This latch holds down the sprung lid of a test socket until a thumb releases it. In mm from the board face under the chip, y towards the hinge, with the lid 0.3 below its latched height.
- Pivot: a 1.6 pin along x at y −10.1, z 15.4, fixed in the lid between cheeks at x ±8.1, with room back to y −7.9, and to y −7.1 above z 14.9.
- Base catches: outside x ±8.75, edge at y −10, z 7, undercut by 2°, ramped from y −8.65, z 11.3. Under them there is room back to y −8.65 and down to z 4.1; between them the base's front wall stands up to z 9.1.
- The lid pulls up with 5 N and can go 0.1 lower.
- Return spring: 3.0 across, on a seat at y −5.3, z 12.6, giving 1 N at 4.1 long.
- Stops: a lid bay 8 wide, floor at z 14.9, back to y −2.85; when closed, the lid's face outside x ±8.1, which leans from y −9.9 at z 11.4 to y −10 at z 13.1.
- Thumb force: 20 N at most, from the front.
- Limits: y −11.6, x ±12, z 21.
- 10,000 closings; 150 °C; 20,000 a year.

A rocking lever suits the job: thumb plate above the pin, hooks below, return spring behind. Since the spring does the flexing, the resin doesn't have to. PEI stands the heat, and one moulding makes the whole lever.

Two legs, each 2.9 mm wide and 1.3 mm thick, hang at the corners. Their hooks reach 0.85 mm under the catches, with the same 2° slope so that they seat almost flat. They sit 0.4 mm below the catch when the lid is pushed right down, so they always drop in. Rounded noses ride down the ramps.

The arm runs back to y −3.8 and meets the bay's floor after 13°. By then the hooks clear the catches by about 1.1 mm. The spring pushes 4.8 mm behind the pin, so it closes the hooks with about 5 N·mm.

The hub turns in 1.8 mm bores. It bears over 3 mm at each end and is open at the back between them. Two small pads rest against the lid when the latch is closed.

CAD program (CadQuery, mm):

```python
"""Latch."""

from math import radians, tan
import cadquery as cq

DRAFT = 0.6
PLAY = 0.1  # the least gap a side between mouldings that move on each other
SIDE = 12
FREE_D = 1.8
PIVOT = (-10.1, 15.4)
CATCH_Y, CATCH_Z, CATCH_RISE = -10, 7, tan(radians(2))
FLOOR = 3.2
NEST_UNDER = 7.2
LID_UNDER = 11.4
LID_TOP = 21
LID_R = 1
CHEEK_X, CHEEK_Y, CHEEK_Z = 8.1, -10, 13.1
BAY_W = 8
PAD_SPRING_TOP = 15.9
LATCH_FACE, LATCH_BACK, LATCH_TIP_T, LATCH_X = -11.55, -10.25, 1.1, CHEEK_X - 2 * PLAY
LATCH_SHOULDER = 12.7
LATCH_SKIRT = 9.5
LATCH_FOOT = 5.2
HOOK_X, HOOK_Y, SOLE = 9.1, -9.15, 0.8
HOOK_Z = CATCH_Z - 0.3  # overtravel, so that the hooks always drop in
ARM_END, ARM_UNDER, ARM_TOP = -3.8, 16.3, 17.9
FACE_HOLE, FACE_HOLE_DEPTH = (1.55, 1.4), 0.8
HUB_BACK, BEARING_L, LATCH_SPRING_Y, LATCH_SPRING_Z = -8.2, 3, -5.3, 12.6
REST_X, REST_TOP = (8.3, 10.5), (LID_UNDER + CHEEK_Z) / 2
PAD_TOP = 10.5
SPRING_SEAT = 0.4
COILS = {
    "Nest spring": dict(wire=0.2, outer=2.1, active_coils=8, free_length=5.6, fitted_length=NEST_UNDER + SPRING_SEAT - FLOOR),
    "Pad spring": dict(wire=0.3, outer=2.7, active_coils=9, free_length=8.7, fitted_length=PAD_SPRING_TOP - PAD_TOP),
    "Latch spring": dict(wire=0.3, outer=3, active_coils=3.5, free_length=5.1, fitted_length=ARM_UNDER + SPRING_SEAT - LATCH_SPRING_Z),
}


def across(points, x0, x1):
    """Extrudes a side outline (y, z) from x0 to x1."""
    return cq.Workplane("YZ", origin=(x0, 0, 0)).polyline(points).close().extrude(x1 - x0)


def bore(centre, d, x0, x1):
    """A round hole from x0 to x1."""
    return cq.Workplane("YZ", origin=(x0, 0, 0)).moveTo(*centre).circle(d / 2).extrude(x1 - x0)


def seat_d(spring):
    return COILS[spring]["outer"] + 0.3


hook = [(y, HOOK_Z + CATCH_RISE * (y - CATCH_Y)) for y in (LATCH_BACK, HOOK_Y)]

# Thumb plate and skirt
latch = (
    across([(LATCH_FACE, LATCH_SKIRT), (LATCH_BACK, LATCH_SKIRT), (LATCH_BACK, ARM_TOP), (LATCH_FACE + LATCH_TIP_T, LID_TOP), (LATCH_FACE, LID_TOP)], -LATCH_X, LATCH_X)
    .edges("|X").edges(">Z").edges("<Y").fillet(LID_R)
)
latch = latch.union(across([(LATCH_FACE, LATCH_SKIRT), (LATCH_BACK, LATCH_SKIRT), (LATCH_BACK, LATCH_SHOULDER), (LATCH_FACE, LATCH_SHOULDER)], -SIDE, SIDE))

# Legs with round-nosed hooks
for x in (HOOK_X, -SIDE):
    leg = (
        cq.Workplane("YZ", origin=(x, 0, 0))
        .moveTo(HOOK_Y, HOOK_Z - 0.2)
        .lineTo(*hook[1])
        .lineTo(*hook[0])
        .lineTo(LATCH_BACK, LATCH_SKIRT)
        .lineTo(LATCH_FACE, LATCH_SKIRT)
        .lineTo(LATCH_FACE, LATCH_FOOT)
        .lineTo(LATCH_FACE + SOLE, LATCH_FOOT)
        .tangentArcPoint((HOOK_Y, HOOK_Z - 0.2), relative=False)
        .close()
        .extrude(SIDE - HOOK_X)
    )
    latch = latch.union(leg)

# Two pads on which it rests against the lid's cheeks
for s in (1, -1):
    latch = latch.union(across([(LATCH_BACK, LID_UNDER), (CHEEK_Y + PLAY, LID_UNDER), (CHEEK_Y + PLAY / 2, REST_TOP), (LATCH_BACK, REST_TOP)], *[s * x for x in REST_X]))

# Hub, open at the back between its two bearings
latch = (
    latch
    .union(across([(LATCH_BACK, LATCH_SHOULDER), (HUB_BACK, PIVOT[1] - 1), (HUB_BACK, ARM_TOP), (LATCH_BACK, ARM_TOP)], -LATCH_X, LATCH_X))
    .cut(across([(y, PIVOT[1] + s * FREE_D / 2) for y, s in ((PIVOT[0], -1), (HUB_BACK, -1), (HUB_BACK, 1), (PIVOT[0], 1))], BEARING_L - LATCH_X, LATCH_X - BEARING_L))
    .cut(bore(PIVOT, FREE_D, -SIDE, SIDE))
)

# Arm in the lid's bay
arm = (
    cq.Workplane("ZX", origin=(0, HUB_BACK, (ARM_UNDER + ARM_TOP) / 2))
    .rect(ARM_TOP - ARM_UNDER, BAY_W - 0.5)
    .extrude(ARM_END - HUB_BACK, taper=DRAFT)
)
spring_seat = (
    cq.Workplane("XY", origin=(0, ARM_END, ARM_UNDER))
    .slot2D(2 * (ARM_END - LATCH_SPRING_Y) + seat_d("Latch spring"), seat_d("Latch spring"), 90)
    .extrude(SPRING_SEAT)
)
latch = latch.union(arm).cut(spring_seat)

# Square hole in the face
face_hole = (
    cq.Workplane("XZ", origin=(0, LATCH_FACE, (ARM_UNDER + ARM_TOP) / 2))
    .rect(*FACE_HOLE)
    .extrude(-FACE_HOLE_DEPTH)
)
latch = latch.cut(face_hole)

result = latch
```
